Under a vacuum vessel this part hangs a 0.87 kg motor and presses a 2 mm closure plate, 136 mm across, against the vessel's O-ring (47.5 to 51.5 mm radius). Distances run down from the plate's underside: the motor's shaft carries a magnet disc, 18.5 mm long with its hub, from 2.3 mm on, with a set screw 16.3 mm down in the hub that must be tightened in place. The disc itself is 84 mm across and 6 mm thick, the hub below it 19 mm across, and the magnets stand 1.5 mm proud of the disc, 0.8 mm off the plate. The vessel has six M5 threads at 59 mm radius; the motor has a 57 mm square flange, 5 mm thick, screw holes on a 47.14 mm square, a 38.1 mm pilot 1.6 mm high, and an 8 mm shaft that stands out 21 mm. The magnets pull 39 N towards the plate and carry up to 0.8 N m, and steel chips must not reach them; 300 a year.

Plate, magnets and motor must share an axis and keep a small gap, so I turn one closed cup from 6061 aluminium, which doesn't disturb the magnets.

Its height is 2.3 + 18.5 + 4 = 24.8 mm. The last 4 mm keep the magnet disc 2.4 mm off the motor's pilot and still leave 17 mm of shaft inside the disc.

The bore is 90 mm, 3 mm clear round the disc. The wall runs out to 68 mm radius, so it backs the plate directly under the O-ring and takes the six screws in 5.5 mm holes.

The 6 mm floor centres the motor in a 38.2 mm hole and has threads for four M4 screws. A 5 mm hole through the wall, level with the set screw, lets a key in. Left open, it would let chips up to 5 mm wide in to the magnets, so once the set screw is tight I close it with a ribbed plastic plug for 5 mm holes, 10 mm long, pushed in from outside. In the 23 mm wall the plug ends 13 mm short of the bore. With it the cup is closed against chips.

CAD program (build123d, mm):

```python
"""Motor cup. Its origin is on the motor's face and z runs up; the closure plate's underside is at z = 24.8."""

from build123d import *

UP = (0, 0, 1)
DOWN = (0, 0, -1)
RIGHT = (1, 0, 0)
BACK = (0, 1, 0)
CUT = Mode.SUBTRACT
CLEAR = {3: 3.4, 4: 4.5, 5: 5.5}  # screw holes
WELL = 140
WELL_R = 45
BOSS_R = 68
CUP_SCREW_R = 59
AIR_GAP, CLOSURE_T = 0.8, 2
CARRIER_L = 18.5
GRUB_Z = 14
MAGNET_PROUD = 1.5
CUP_FLOOR, MOTOR_STAND, KEY_HOLE = 6, 4, 5
MOTOR_PILOT = 38.1
MOTOR_HOLES = 47.14
CARRIER_GAP = AIR_GAP + MAGNET_PROUD
CUP_H = MOTOR_STAND + CARRIER_L + CARRIER_GAP
MOTOR_Z = WELL - CLOSURE_T - CUP_H


def at(x, y, z, way=UP):
    """A place whose z points along way."""
    return Plane((x, y, z), x_dir=BACK if way[0] else RIGHT, z_dir=way).location


def ring(r, count, z, way=UP, start=0):
    return [Rot(0, 0, start + 360 * i / count) * at(r, 0, z, way) for i in range(count)]


def grid(size):
    return [(x * size[0] / 2, y * size[1] / 2) for x in (-1, 1) for y in (-1, 1)]


CUP_SCREWS = ring(CUP_SCREW_R, 6, MOTOR_Z, DOWN, 30)
MOTOR_SCREWS = [at(x, y, MOTOR_Z - 5, DOWN) for x, y in grid((MOTOR_HOLES, MOTOR_HOLES))]


def section(corners, plane=Plane.XZ):
    """A closed sketch; a third number rounds that corner."""
    with BuildSketch(plane) as sketch:
        Polygon(*[c[:2] for c in corners], align=None)
        for c in corners:
            if len(c) == 3:
                fillet(sketch.vertices().sort_by_distance((c[0], c[1], 0))[0], c[2])
    return sketch.sketch


def holes(places, d, base=0, depth=7):
    """Holes at the places of fasteners, in a piece whose origin stands at the height base."""
    with Locations(*[Pos(0, 0, -base) * p for p in places]):
        Cylinder(d / 2, 2 * depth, mode=CUT)


CUP_INSIDE = [(WELL_R, CUP_H), (WELL_R, CUP_FLOOR), (MOTOR_PILOT / 2 + 0.05, CUP_FLOOR), (MOTOR_PILOT / 2 + 0.05, 0)]
KEY_Z = MOTOR_STAND + CARRIER_L - GRUB_Z

with BuildPart() as part:
    revolve(section([(BOSS_R, 0), (BOSS_R, CUP_H), *CUP_INSIDE]), Axis.Z)
    holes(CUP_SCREWS, CLEAR[5], MOTOR_Z, CUP_H)
    holes(MOTOR_SCREWS, 4, MOTOR_Z, CUP_H)
    holes([at(BOSS_R, 0, KEY_Z, RIGHT)], KEY_HOLE, depth=BOSS_R - WELL_R + 1)  # for the set screw's key; a push-in plug then closes it

result = part.part
```
